A slewing robot needs an end stop that still allows half a turn each way, so a steel finger hangs under the turning frame and a fixed anvil pushes it over. This block catches the finger. Take the frame's flat underside as zero: the finger hangs from a radial pin 20 mm above it, is 36 mm wide, reaches 95 mm below the pin and must stop at 35° to either side. It occupies radii from 262 to 287 mm. The frame offers a seat 74 mm radially by 228 mm across, centred at 270 mm radius. The anvil's top passes 48 mm below zero. The drive can push with 12 kN m. One per robot, 1,000 a year.

At a radius of 274 mm, 12 kN m is 44 kN across the block. Two separate cheeks would each have to hold that alone, so I join them into one block, 68 × 220 mm and 45 mm deep, which leaves 3 mm over the anvil.

The slot is a fan. Its flanks slope at 35° and lie 18 mm from the pin's centre, so the finger lands flat on them. It is 72 mm wide at the frame and 135 mm at the bottom, open both ways, so ductile iron can be sand-cast without a core.

Four M16 screws clamp it: 4 × 120 kN × 0.15 = 72 kN of friction against 44. Their heads are sunk 17 mm, clear of the anvil. Only the top face is milled.

The part in CadQuery (millimetres):

```python
"""Stopper block."""

import math
import cadquery as cq

DRAFT = 1.5
STOCK = 3  # on cast faces that are machined
CLEAR = {3: 3.4, 4: 4.5, 5: 5.5, 6: 6.6, 8: 9, 10: 11, 12: 13.5, 16: 17.5, 20: 22}
COUNTERBORE = {5: 10, 6: 11, 8: 15, 10: 18, 12: 20, 16: 26}

STOPPER_X = 262
STOPPER_Z = 20
STOPPER_W = 36
STOPPER_SWING = 35
STOPPER_SHOULDER = 25
STOPPER_BLOCK_X, STOPPER_BLOCK_W, STOPPER_BLOCK_H = (236, 304), 220, 45
STOPPER_BLOCK_MID = sum(STOPPER_BLOCK_X) / 2


def stopper_block_skin():
    x0, x1 = STOPPER_BLOCK_X
    plan = cq.Sketch().rect(x1 - x0, STOPPER_BLOCK_W).vertices().fillet(10)
    return (
        cq.Workplane("XY")
        .placeSketch(plan)
        .extrude(STOPPER_BLOCK_H + STOCK, taper=DRAFT)
        .faces(">Z")
        .edges()
        .fillet(3)
        .rotate((0, 0, 0), (1, 0, 0), 180)
        .translate((STOPPER_BLOCK_MID, 0, STOCK))
    )


def stopper_room():
    """The fan that the stopper sweeps."""
    apex = STOPPER_Z + STOPPER_W / 2 / math.sin(math.radians(STOPPER_SWING))
    half = [((apex - z) * math.tan(math.radians(STOPPER_SWING)), z) for z in (-STOPPER_BLOCK_H - 1, STOCK + 1)]
    fan = (
        cq.Workplane("YZ", origin=(STOPPER_BLOCK_X[0], 0, 0))
        .polyline(half + [(-y, z) for y, z in half[::-1]])
        .close()
        .extrude(100)
    )
    walls = (
        cq.Workplane("XY", origin=(STOPPER_X + STOPPER_SHOULDER / 2, 0, -STOPPER_BLOCK_H - 2))
        .rect(STOPPER_SHOULDER + 7, 300)
        .extrude(STOPPER_BLOCK_H + STOCK + 4, taper=DRAFT)
    )
    return fan.intersect(walls)


def bolt_cuts(d, depth):
    return (
        cq.Workplane("XY", origin=(STOPPER_BLOCK_MID, 0, -STOPPER_BLOCK_H - 1))
        .rarray(34, 182, 2, 2)
        .circle(d / 2)
        .extrude(depth + 1)
    )


blank = stopper_block_skin().cut(stopper_room())

top_face = cq.Workplane("XY", origin=(STOPPER_BLOCK_MID, 0, 0)).box(
    100, STOPPER_BLOCK_W + 20, STOCK + 0.5, centered=(True, True, False)
)

result = (
    blank.cut(top_face)
    .cut(bolt_cuts(COUNTERBORE[16], 17))
    .cut(bolt_cuts(CLEAR[16], STOPPER_BLOCK_H + 1))
)
```
